Plates must not slide on a delivery robot's metal tray, and spills should stay on it. The tray's top is flat over 392 mm between the bends of its side lips and is 480 mm long, with 26 mm corners; the lips rise 11 mm, and front and back are open. It has four holes of 8.5 mm at x = ±152, y = ±190 from its centre. The load is 10 kg of hot dishes, with stops at 1.3 m/s² and ramps of 5 degrees. Staff take this part out and wash it every day. One is needed for each of 2,000 robots a year.

Braking on the ramp asks for a friction of 0.13 + 0.09 = 0.22 under the plates. Silicone rubber gives more than that, stands hot china and can be washed daily. It is compression moulded, which suits a wide, thin sheet.

The floor is 2.5 mm thick and 392 x 478 mm at its underside, so it lies flat between the bends. Round it runs a rim 13 mm high. With a 4 mm rim, the 1.5 mm step would hold about 387 x 473 x 1.5 mm³, a quarter of a litre, but only while the robot stands level. On a 5 degree ramp the pool is a wedge 1.5 / 0.087 = 17 mm long, so the low end would hold 387 x 17 x 1.5 / 2 mm³, about 5 ml, and the rest would run over the open front or back. With the 10.5 mm step the wedge is 120 mm long and holds 387 x 120 x 10.5 / 2 mm³, about 0.24 litre. In a stop on the ramp the pool slopes by 0.22 and its wedge is 48 mm long, so the low end holds 0.1 litre at most, and a larger spill runs over. The rim leans out by 12 degrees, so it wipes clean and leaves the mould easily. At its top the pad is 397.5 mm wide, which still fits between the lips, 398 mm apart.

Four 8 mm pegs, 5 mm long, drop through the tray's holes. They stop the pad from creeping and need no glue, so it lifts straight out.

The part in CadQuery (millimetres):

```python
"""Middle pad."""

import cadquery as cq

TRAY_T = 3
TRAY_R = 26
TRAY = (404, 480)
PAD_T, PAD_RIM = 2.5, 13  # the rim holds a spill on a 5 degree ramp
PAD_PEG_D, PAD_PEG_L, PAD_PEG_IN = 8, 5, 50


def pad_body(size, inset, height):
    return (
        cq.Workplane("XY", origin=(0, 0, inset))
        .sketch()
        .rect(size[0] - 4 * TRAY_T - 2 * inset, size[1] - 2 - 2 * inset)
        .vertices()
        .fillet(TRAY_R - inset)
        .finalize()
        .extrude(height - inset, taper=-12)
    )


def locating_pegs(size):
    return (
        cq.Workplane("XY")
        .workplane(invert=True)
        .rarray(size[0] - 2 * PAD_PEG_IN, size[1] - 2 * PAD_PEG_IN, 2, 2)
        .circle(PAD_PEG_D / 2)
        .extrude(PAD_PEG_L, taper=2)
    )


size = TRAY

result = (
    pad_body(size, 0, PAD_RIM)
    .cut(pad_body(size, PAD_T, PAD_RIM + 1))
    .union(locating_pegs(size))
)
```
